The head of a drill sharpening jig swings by hand about this part. Heights are along its axis from P, the top of the fixed post.

- Below P it lies in a 90° V whose walls touch a 9.5 mm circle about the axis. A flat step 37 mm below P carries the head's weight.
- A spring plate presses it into the V with 450 N, centred 17 mm below P.
- Above, it is fixed for good in a zinc bracket. The bracket's socket starts 3.6 mm above P, is 28.5 mm long and 13.8 mm across outside.
- Worst load: 40 N sideways, 109 mm above P.
- It must turn smoothly with grease, in dust, and must not rust on the shelf.
- Quantity: 20,000 a year.

The pin bends most at the plate, 20 mm above its lower end. The force at that end cannot exceed the plate's 450 N, so the moment is at most 450 × 20 = 9,000 N mm. A 9.5 mm round has a section modulus of 84 mm³, so the stress stays below 110 MPa and plain cold-heading steel, C10C, is enough. Nickel plating keeps rust off.

Heading forms the 11.8 mm collar, 1.4 mm thick, from the same wire. The collar sits against the mouth of the socket and leaves 2.2 mm free above the post. The pin is 63.6 mm long, of which 23 mm goes into the socket, inside its 28.5 mm. The zinc is cast round that stub; a knurl rolled on it, not drawn here, stops it turning or pulling out.

The lower end tapers to a 5 mm flat. It stands on the step near the axis, which keeps friction there low.

The model, in CadQuery:

```python
"""Pivot pin."""

import cadquery as cq

PIN_D, PIN_BELOW, COLLAR_D, COLLAR_T, SOCKET_Z = 9.5, 37, 11.8, 1.4, 3.6
PIN_STUB = 23  # knurled and cast in

PIN = [(0, -PIN_BELOW), (2.5, -PIN_BELOW), (PIN_D / 2, 1.6 - PIN_BELOW), (PIN_D / 2, SOCKET_Z - COLLAR_T), (COLLAR_D / 2, SOCKET_Z - COLLAR_T),
       (COLLAR_D / 2, SOCKET_Z), (PIN_D / 2, SOCKET_Z), (PIN_D / 2, SOCKET_Z + PIN_STUB - 1), (PIN_D / 2 - 1, SOCKET_Z + PIN_STUB), (0, SOCKET_Z + PIN_STUB)]

result = cq.Workplane("XZ").polyline(PIN).close().revolve(360, (0, 0, 0), (0, 1, 0))
```
